One of two endless tracks for a stair-climbing robot. It is formed round a bought carcass. Widths are measured from the track's middle plane, depths from its inner face.

- Carcass: a loop of about 2.2 m with 37 pitches. Two cord plies, 1.2 mm thick at 3 mm depth, lie from 10.8 to 49 mm on each side. Each pitch has two 5 mm square cross rods, 33 mm apart, at 4.5 mm depth.
- Wheels: twin, 80 mm across, treads from 16 to 44 mm on each side.
- Sprocket: 8 teeth at 60 mm pitch, 16 mm wide, 8 mm high, about 22 mm long at the root. Notches 12 mm deep between the teeth leave room for guides.
- Pull: 785 N from the sprocket, on top of about 560 N of tension.
- Load: 134 kg on two tracks, on stairs, tarmac and mud.
- Room: brackets on the hull, with their screws, come within 57 mm of the middle plane; a handle passes 20 mm outside the inner face.
- 50 a year.

The carcass takes the pull, so the rubber has to grip, guide and protect. Natural rubber is chosen for its resistance to tearing on stair edges, and is pressed and cured round the carcass in a mould.

The band is 102 mm wide, 7 mm beyond the wheels on each side, and 9 mm thick, which covers the cross rods with 2 mm of rubber on both faces.

Each pitch has a window 26 mm long and 17.6 mm wide between its two rods. The sprocket's teeth pass it with 0.8 mm to spare on each side and push on the rod behind 1 mm of rubber. Between windows stands a guide lug, 30 mm wide and 11 mm high, which runs between the twin wheels with 1 mm of play on each side and drops into the sprocket's notches.

Cleats 5 mm high cross the full width between windows. Shorter ones beside the windows halve the spacing at the edges to 30 mm, so that a stair's nose slips 30 mm at most before it meets one. Cleats and lugs taper, to leave the mould.

CAD program (CadQuery, mm):

```python
"""Track, drawn in side view as it lies round its wheels: X rearward, Y up from the ground, Z across from the middle plane. The lower run's inner face lies at Y = 14."""

import math
import cadquery as cq

BOTH = (1, -1)


def polar(radius, angle, about=(0, 0)):
    return about[0] + radius * math.cos(math.radians(angle)), about[1] + radius * math.sin(math.radians(angle))


def pair(size, about=0):
    return about - size, about + size


TRACK_W = 102
TRACK_PITCH = 60
BAND = 9
CLEAT = 5
CORD = 3
LUG = 11
WHEEL_D = 80
WHEEL_IN = 16
TRACK_WINDOW, PLY_T, CROSS_ROD, CROSS_ROD_AT = (13, 8.8), 1.2, 5, (4.5, 16.5)
BOGIES, BOGIE_SPAN, BOGIE_DROP = ((-118, 92), (244, 92)), 81, 38
ROLLERS = ((-196, 190), (330, 170))
SPROCKET = (466, 110)
SPROCKET_R = 73.4
FLIPPER, FLIPPER_L, FLIPPER_UP = (-222, 116), 218, 13.5
IDLER = polar(FLIPPER_L, 180 - FLIPPER_UP, FLIPPER)
ROAD_WHEELS = [(y + d, z - BOGIE_DROP) for y, z in BOGIES for d in pair(BOGIE_SPAN)]
TRACK_RUN = [(*ROAD_WHEELS[0], WHEEL_D / 2), (*ROAD_WHEELS[3], WHEEL_D / 2), (*SPROCKET, SPROCKET_R), *((*p, WHEEL_D / 2) for p in (*ROLLERS[::-1], IDLER))]


def tangents(wheels):
    """For wheels (x, y, r) listed anticlockwise: the angles at which a belt meets and leaves each."""
    leave = [math.degrees(math.atan2(b[1] - a[1], b[0] - a[0]) - math.acos((a[2] - b[2]) / math.dist(a[:2], b[:2]))) for a, b in zip(wheels, wheels[1:] + wheels[:1])]
    return [(leave[k - 1], leave[k - 1] + (leave[k] - leave[k - 1]) % 360) for k in range(len(wheels))]


def belted(wheels, width, more=0):
    """The solid within a belt round the wheels, centred on the middle plane."""
    bends = [[polar(r + more, t, (x, y)) for t in (a, (a + b) / 2, b)] for (x, y, r), (a, b) in zip(wheels, tangents(wheels))]
    start, middle, end = bends[0]
    belt = cq.Workplane("XY", origin=(0, 0, -width / 2)).moveTo(*start).threePointArc(middle, end)
    for start, middle, end in bends[1:]:
        belt = belt.lineTo(*start).threePointArc(middle, end)
    return belt.close().extrude(width)


def oblong(xs, ys):
    return [(xs[0], ys[0]), (xs[1], ys[0]), (xs[1], ys[1]), (xs[0], ys[1])]


def pattern(points, z0, z1, places):
    """A polygon drawn out from z0 to z1, at each of the places."""
    one = cq.Workplane("XY", origin=(0, 0, z0)).polyline(points).close().extrude(z1 - z0).val()
    return cq.Workplane("XY").newObject([one.moved(p) for p in places])


def station(x, y, angle, out, along=0):
    return cq.Location(cq.Vector(x, y, 0), cq.Vector(0, 0, 1), angle) * cq.Location(cq.Vector(out, along, 0))


def track_stations(shift=0):
    """A frame at each half pitch of the track, X outward from its inner face; the first lies shift past where it meets the sprocket."""
    wheels, legs = TRACK_RUN[2:] + TRACK_RUN[:2], []
    for (x, y, r), (a, b), ahead in zip(wheels, tangents(wheels), wheels[1:] + wheels[:1]):
        legs.append((math.radians(b - a) * (r + CORD), lambda s, x=x, y=y, r=r, a=a: station(x, y, a + math.degrees(s / (r + CORD)), r)))
        legs.append((math.dist(polar(r, b, (x, y)), polar(ahead[2], b, ahead[:2])), lambda s, x=x, y=y, r=r, b=b: station(x, y, b, r, s)))
    length = sum(leg for leg, _ in legs)
    count, stations = 2 * round(length / TRACK_PITCH), []
    for s in ((length * k / count + shift) % length for k in range(count)):
        for leg, frame in legs:
            if s < leg:
                stations.append(frame(s))
                break
            s -= leg
    return stations


def make_track_carcass():
    """A cord ply on each side of the windows takes the pull; a cross rod at each end of a window takes the sprocket's tooth and rim."""
    rods = [p for shift in pair(CROSS_ROD_AT[1]) for p in track_stations(shift)[::2]]
    return (
        belted(TRACK_RUN, TRACK_W - 4, CORD + PLY_T / 2)
        .cut(belted(TRACK_RUN, TRACK_W, CORD - PLY_T / 2))
        .cut(belted(TRACK_RUN, 2 * (TRACK_WINDOW[1] + 2), BAND))
        .union(pattern(oblong(pair(CROSS_ROD / 2, CROSS_ROD_AT[0]), pair(CROSS_ROD / 2)), *pair(TRACK_W / 2 + 1), rods))  # the mould holds their ends
    )


def track_form():
    windows, between = track_stations()[::2], track_stations()[1::2]
    cleat = [(BAND - 2, -8), (BAND + CLEAT, -4), (BAND + CLEAT, 4), (BAND - 2, 8)]
    track = belted(TRACK_RUN, TRACK_W, BAND).cut(belted(TRACK_RUN, TRACK_W))
    track = track.union(pattern(cleat, -TRACK_W / 2, TRACK_W / 2, between))
    for hand in BOTH:
        track = track.union(pattern(cleat, *sorted((hand * 30, hand * TRACK_W / 2)), windows))
    track = track.union(pattern([(2, -9), (2, 9), (-LUG, 3), (-LUG, -3)], 1 - WHEEL_IN, WHEEL_IN - 1, between))
    return track.cut(pattern(oblong((-4, BAND + 1), pair(TRACK_WINDOW[0])), *pair(TRACK_WINDOW[1]), windows))


result = track_form().cut(make_track_carcass())
```
